Two of these close the valve holes in each rotor, 6,000 a year in all. The retainer clamps a valve cartridge, seals the hole and stops a spool. With z = 0 at the cartridge's outer end, which is a rim of 11.6 mm outside and 9 mm inside, the spool's rest position puts the floor of its 7 mm cup at z = -20 mm. The hole is 14 mm wide, then widens through a cone, its side at 30° to the axis, to an M16 x 1 thread, 11 mm deep from the hole's face at z = 20 mm. Nothing may stand above that face. Oil at up to 6 MPa pushes outward with 0.9 kN at most, and the rotor turns at 7,000 rpm. Its axis passes square to the hole at z = -38 mm, 40 mm to the side, so at that speed the cartridge and spool push outward with another 0.2 kN.

One turned piece does all three jobs, so no separate stop has to be fitted. At full speed its own 27 g, centred 45 mm out from the rotor's axis along the hole, add 0.65 kN to the oil's 0.9 kN and the cartridge's 0.2 kN. It needs no hardness, and about 1.8 kN is little for an M16 thread, so it is free-cutting steel 11SMnPb30, turned from bar and blackened.

A 6 mm stem reaches 20 mm into the cartridge and meets the floor of the spool's cup with 0.5 mm of room all round. The shoulder behind it, 13.95 mm across, presses on the cartridge's rim.

An O-ring groove 3 mm behind the shoulder seals in the 14 mm bore, and the hole's cone squeezes the ring in gently. The M16 x 1 thread is 10 mm long and ends flush with the face. An 8 mm hexagon socket, 6 mm deep, is broached into the end, with a drilled space under it for the chips.

The part in CadQuery (millimetres):

```python
"""Valve retainer. Here z = 0 is the stem's tip, which is z = -20 mm in the brief; z runs outward in both."""

import math

import cadquery as cq

RUN = 0.05  # play of a sliding or piloting fit
BREAK, CHAMFER = 0.3, 0.5
GLAND = {1: (0.8, 1.4), 1.5: (1.2, 2), 2: (1.6, 2.7), 2.5: (2.1, 3.2), 3: (2.5, 3.7), 3.5: (2.9, 4.3)}  # O-ring cord: groove's depth and width
VALVE_THREAD = (16, 1)
VALVE_FACE = 58
VALVE_BORE = 14
VALVE_STEP = 6
LOCK_L = 52
LOCK_TAIL_L = 20
SPOOL_FLOOR = 27.5
SPOOL_TRAVEL = 3
SPOOL_HEAD = 8
SPOOL_CUP = 6.5
SPOOL_TIP = 18.5
VALVE_RETAINER_THREAD_L, VALVE_RETAINER_SEAL, VALVE_RETAINER_CORD, VALVE_RETAINER_STEM_D = 10, 3, 1.5, 6  # its stem is the spool's stop
VALVE_RETAINER_KEY, VALVE_RETAINER_SOCKET, CHIP_ROOM = 8, 6, 1.5
LOCK_X = VALVE_STEP - LOCK_TAIL_L


def outer_gland(bore, middle, cord):
    return bore - 2 * GLAND[cord][0], middle, GLAND[cord][1]


def hexagon_socket(key, depth, z=0):
    return cq.Workplane("XY", origin=(0, 0, z)).polygon(6, key / math.cos(math.pi / 6)).extrude(-depth)


LOCK_LAND = VALVE_BORE - RUN
SPOOL_PIN_L = SPOOL_FLOOR + SPOOL_TRAVEL - SPOOL_TIP
SPOOL_L = SPOOL_PIN_L + SPOOL_HEAD
SPOOL_STOP = SPOOL_TIP + SPOOL_L - SPOOL_CUP
VALVE_RETAINER_STEM, VALVE_RETAINER_L = LOCK_L - SPOOL_STOP, VALVE_FACE - LOCK_X - SPOOL_STOP
VALVE_RETAINER_NOSE = VALVE_RETAINER_L - VALVE_RETAINER_THREAD_L
VALVE_RETAINER_GLAND = outer_gland(VALVE_BORE, VALVE_RETAINER_STEM + VALVE_RETAINER_SEAL, VALVE_RETAINER_CORD)

stem_r, land_r, thread_r = VALVE_RETAINER_STEM_D / 2, LOCK_LAND / 2, VALVE_THREAD[0] / 2
root, middle, width = VALVE_RETAINER_GLAND

profile = [
    (0, 0),
    (stem_r - CHAMFER, 0),
    (stem_r, CHAMFER),
    (stem_r, VALVE_RETAINER_STEM - 1),
    (stem_r + 1, VALVE_RETAINER_STEM),
    (land_r - BREAK, VALVE_RETAINER_STEM),
    (land_r, VALVE_RETAINER_STEM + BREAK),
    # O-ring groove
    (land_r, middle - width / 2),
    (root / 2, middle - width / 2),
    (root / 2, middle + width / 2),
    (land_r, middle + width / 2),
    # thread
    (land_r, VALVE_RETAINER_NOSE),
    (thread_r, VALVE_RETAINER_NOSE + 1),
    (thread_r, VALVE_RETAINER_L - 1),
    (thread_r - 1, VALVE_RETAINER_L),
    (0, VALVE_RETAINER_L),
]

chip_hole = (
    cq.Workplane("XY", origin=(0, 0, VALVE_RETAINER_L))
    .circle(VALVE_RETAINER_KEY / 2)
    .extrude(-(VALVE_RETAINER_SOCKET + CHIP_ROOM))
)

result = (
    cq.Workplane("XZ")
    .polyline(profile)
    .close()
    .revolve(360, (0, 0), (0, 1))
    .cut(hexagon_socket(VALVE_RETAINER_KEY, VALVE_RETAINER_SOCKET, VALVE_RETAINER_L))
    .cut(chip_hole)
)
```
